- Joins a hoist motor's rotor shaft to the pinion shaft in line with it, and allows for small errors of alignment.
- Datum: the front face of the rotor's ball bearing. Its inner ring is 20 mm inside and 28.6 mm across the shoulder.
- Both shafts have a 14 × 0.5 involute spline with 26 teeth: the rotor's from 9 to 21 mm, the pinion shaft's from 24 to 36 mm. A 3 mm rubber pad lies between them.
- The pinion shaft has a 14.6 mm shoulder at 45 mm.
- From 28 to 48 mm the coupling turns inside a 26 mm bore, in a wheel that turns far more slowly. Before that, 40 mm is free.
- Torque 8.5 N m in service, 12 N m at most; 1,365 rpm, both directions.
- The motor is pushed on blind at assembly.
- 3,000 a year.

A plain sleeve splined right through does the whole job. It is 44.7 mm long, so the bearing's inner ring and the pinion shaft's shoulder hold it endways with 0.3 mm of play, and it needs no circlip or screw.

The 26 mm bore sets the outside. At 24 mm there is 1 mm of air all round, and the end still bears only on the bearing's inner ring.

Strength is no issue. With half the teeth bearing over 11 mm, 12 N m gives about 12,000 / (6.5 × 13 × 1 × 11) = 13 MPa on the flanks. C45 takes that without hardening.

A spline that is open at both ends can be broached in one pass, after the blank is turned from bar. Chamfers of 0.3 mm at the bore help the blind assembly.

The part in CadQuery (millimetres):

```python
"""Coupling. Z runs from the rotor toward the pinion shaft; the brief's datum, the bearing's front face, is at Z = -68."""

from math import acos, atan, cos, pi, radians, sin, tan
import cadquery as cq


class Gear:
    def __init__(self, module, count, shift, helix, angle=20, addendum=1, dedendum=1.25, backlash=0.1):
        self.module = module
        self.count = count
        self.shift = shift
        self.helix = helix
        self.angle = angle
        self.addendum = addendum
        self.dedendum = dedendum
        self.backlash = backlash


def spline_pair(size, module):
    """Shaft and hub of a hobbed involute spline; the play comes off the shaft."""
    count = round(size / module) - 2
    return Gear(module, count, 0, 0, 25, 1, 1.25, 0.05), Gear(module, count, 0, 0, 25, 1.15, 1, 0)


SMALL_HUB = spline_pair(14, 0.5)[1]
COUPLING_BACK = -68
SMALL_NECK = 9
SMALL_SPLINE_L = 12
PAD_T = 3
PAD_BACK = COUPLING_BACK + SMALL_NECK + SMALL_SPLINE_L
PAD_FRONT = PAD_BACK + PAD_T
COUPLING_FRONT = PAD_FRONT + SMALL_SPLINE_L + SMALL_NECK


def sleeve(outer, inner, start, end, edge=0.5, lead=0.5):
    """The section of a ring with chamfered edges."""
    bore, rim = inner / 2, outer / 2
    return [
        (bore + lead, start),
        (rim - edge, start),
        (rim, start + edge),
        (rim, end - edge),
        (rim - edge, end),
        (bore + lead, end),
        (bore, end - lead),
        (bore, start + lead),
    ]


def pitch_r(gear):
    return gear.module * gear.count / cos(radians(gear.helix)) / 2


def tip_r(gear):
    return pitch_r(gear) + gear.module * (gear.shift + gear.addendum)


def root_r(gear):
    return pitch_r(gear) + gear.module * (gear.shift - gear.dedendum)


def flank(gear, shares):
    """Radius and half angle of an involute tooth, at those shares of its height."""
    slope = tan(radians(gear.angle))
    alpha = atan(slope / cos(radians(gear.helix)))
    base = pitch_r(gear) * cos(alpha)
    foot = max(base, root_r(gear))
    at_base = (pi / 2 + 2 * gear.shift * slope) / gear.count - gear.backlash / pitch_r(gear) / 2 + tan(alpha) - alpha
    return [(r, at_base - tan(acos(base / r)) + acos(base / r)) for r in (foot + (tip_r(gear) - foot) * share for share in shares)]


def polar(r, a):
    return r * cos(a), r * sin(a)


def gear_section(gear, height):
    """A tooth points along X."""
    side, step = flank(gear, (0, 0.12, 0.35, 0.65, 1)), 2 * pi / gear.count
    (root, wide), (tip, narrow) = side[0], side[-1]
    section = cq.Workplane("XY", origin=(0, 0, height)).moveTo(*polar(root, -wide))
    for k in range(gear.count):
        mid = step * k
        section = (
            section.spline([polar(r, mid - half) for r, half in side[1:]], includeCurrent=True)
            .threePointArc(polar(tip, mid), polar(tip, mid + narrow))
            .spline([polar(r, mid + half) for r, half in side[-2::-1]], includeCurrent=True)
            .threePointArc(polar(root, mid + step / 2), polar(root, mid + step - wide))
        )
    return section.close()


COUPLING = sleeve(24, 2 * root_r(SMALL_HUB), COUPLING_BACK, COUPLING_FRONT - 0.3, lead=0.3)

result = (
    cq.Workplane("XZ")
    .polyline(COUPLING)
    .close()
    .revolve(360, (0, 0, 0), (0, 1, 0))
    .cut(gear_section(SMALL_HUB, COUPLING_BACK).extrude(COUPLING_FRONT - COUPLING_BACK))
)
```
